One of two long side members of a carriage that runs on two parallel rods. Datum: x from the first rod's axis, z from the carriage's underside.

- Slide block: M3 threads at x/z -5.5/4.5 and 5.5/20.5. Cylinder mount: M3 threads at x 146, z 4.5 and 20.5.
- End plate against the end at x 211: M3 screws at z 4.5 and 20.5, entering 8 mm.
- Sheet bracket on top at z 25: M3 screws at x 46 and 60, entering 6 mm.
- Outer face: M3 screws at x 19 and 30, z 12.5, and at x 158.3 and 166.7, z 5.5.
- Second rod at x 197, z 40: two pressed bushes, 12.78 mm high and 13.98 mm along x, must not turn. A block swings round them; it leaves 9 mm above the rod's axis and 6.25 mm of thickness.
- Loads: 58 N pull between mount and end plate; up to 60 N along the rod at the bushes, if the arm catches.
- 100 a year, damp air.

Threads, not stress, set the thickness. M3 screws enter the end and the top edge, and in 6 mm they leave 1.5 mm of wall on each side. The 58 N pull gives only 58 / (18.2 × 6) = 0.5 MPa beside the mount's holes. Six millimetres also fits the swinging block's 6.25 mm.

The plate is a bar 222 × 25 mm with one ear that rises to the second rod. The ear's 8.5 mm radius stays 0.5 mm inside the block's 9 mm. Its seat is 12.7 mm high and drawn out by 1.2 mm along x, so the bushes are held by a 0.08 mm press and cannot turn. The ear's root sees 60 × 15 / (17 × 6² / 6) = 9 MPa. Fillets of 3.5 mm join the ear to the bar.

It is milled from 6061: outline and face holes from the outer side, edge holes in a jig. Anodising protects it from the damp.

CAD program (CadQuery, mm):

```python
"""Far side plate."""

import cadquery as cq

ROD_Z = 40
SPAN = 197
LEAD = 0.4  # lead-in of seats
SIDE_T = 6
SIDE_H = 25
END_X = 211
SCREW_ROWS = (4.5, 20.5)
BLOCK_W = 22
BLOCK_SCREW_X = 5.5
EAR_R, EAR_ROOT = 8.5, 3.5
EAR_FLOAT = 0.6
BUSH_SEAT = 12.7
MOUNT_X, MOUNT_T = 142, 8
CYLINDER_Z = SIDE_H / 2
BRACKET_SCREW_X = (46, 60)
UNION_SCREW_X = (19, 30)
TAB_X = 162.5
TAB_SCREW_X = 4.2
TAB_SCREW_Z = 5.5
PITCH = {3: 0.5, 4: 0.7, 5: 0.8, 6: 1}
CLEAR = {3: 3.4, 4: 4.5}
DRILL_POINT = 0.3


def blind(m, screw):
    """A blind thread for a screw that enters so far."""
    d = m - PITCH[m]
    depth, tap_depth = screw + 4 * PITCH[m], screw + 2 * PITCH[m]
    return (
        cq.Workplane("XZ")
        .polyline([
            (0, 0),
            (m / 2, 0),
            (m / 2, -tap_depth),
            (d / 2, -tap_depth),
            (d / 2, -depth),
            (0, -depth - DRILL_POINT * d),
        ])
        .close()
        .revolve(360, (0, 0), (0, 1))
    )


def through(d, points):
    """Holes through the plate's thickness, at points in x and z."""
    return cq.Workplane("XZ").pushPoints(points).circle(d / 2).extrude(SIDE_T, both=True)


BLOCK_SCREWS = [(sign * BLOCK_SCREW_X, z) for sign, z in zip((-1, 1), SCREW_ROWS)]
MOUNT_SCREWS = [(MOUNT_X + MOUNT_T / 2, z) for z in SCREW_ROWS]
UNION_SCREWS = [(x, CYLINDER_Z) for x in UNION_SCREW_X]
TAB_SCREWS = [(TAB_X + sign * TAB_SCREW_X, TAB_SCREW_Z) for sign in (-1, 1)]

# The plate's y = 0 is its middle plane. Its ear rides on the right rod, inside the pivot block
plate = (
    cq.Workplane("XZ")
    .moveTo(-BLOCK_W / 2, 0)
    .lineTo(END_X, 0)
    .lineTo(END_X, SIDE_H)
    .lineTo(SPAN + EAR_R, SIDE_H)
    .lineTo(SPAN + EAR_R, ROD_Z)
    .threePointArc((SPAN, ROD_Z + EAR_R), (SPAN - EAR_R, ROD_Z))
    .lineTo(SPAN - EAR_R, SIDE_H)
    .lineTo(-BLOCK_W / 2, SIDE_H)
    .close()
    .extrude(SIDE_T / 2, both=True)
    .edges(cq.selectors.BoxSelector(
        (SPAN - EAR_R - 0.5, -SIDE_T, SIDE_H - 0.5),
        (SPAN + EAR_R + 0.5, SIDE_T, SIDE_H + 0.5),
    ))
    .fillet(EAR_ROOT)
)

# oblong, so that the bushes can't turn
bush_seat = (
    cq.Workplane("XZ", origin=(SPAN, 0, ROD_Z))
    .slot2D(BUSH_SEAT + 2 * EAR_FLOAT, BUSH_SEAT)
    .extrude(SIDE_T, both=True)
)
plate = (
    plate.cut(bush_seat)
    .faces("<Y or >Y")
    .edges(cq.selectors.BoxSelector(
        (SPAN - EAR_R + 1, -SIDE_T, ROD_Z - EAR_R + 1),
        (SPAN + EAR_R - 1, SIDE_T, ROD_Z + EAR_R - 1),
        boundingbox=True,
    ))
    .chamfer(LEAD)
)

plate = plate.cut(through(CLEAR[3], BLOCK_SCREWS + MOUNT_SCREWS))
plate = plate.cut(through(3, UNION_SCREWS + TAB_SCREWS))

for z in SCREW_ROWS:
    plate = plate.cut(blind(3, 8).rotate((0, 0, 0), (0, 1, 0), 90).translate((END_X, 0, z)))
for x in BRACKET_SCREW_X:
    plate = plate.cut(blind(3, 6).translate((x, 0, SIDE_H)))

result = plate
```
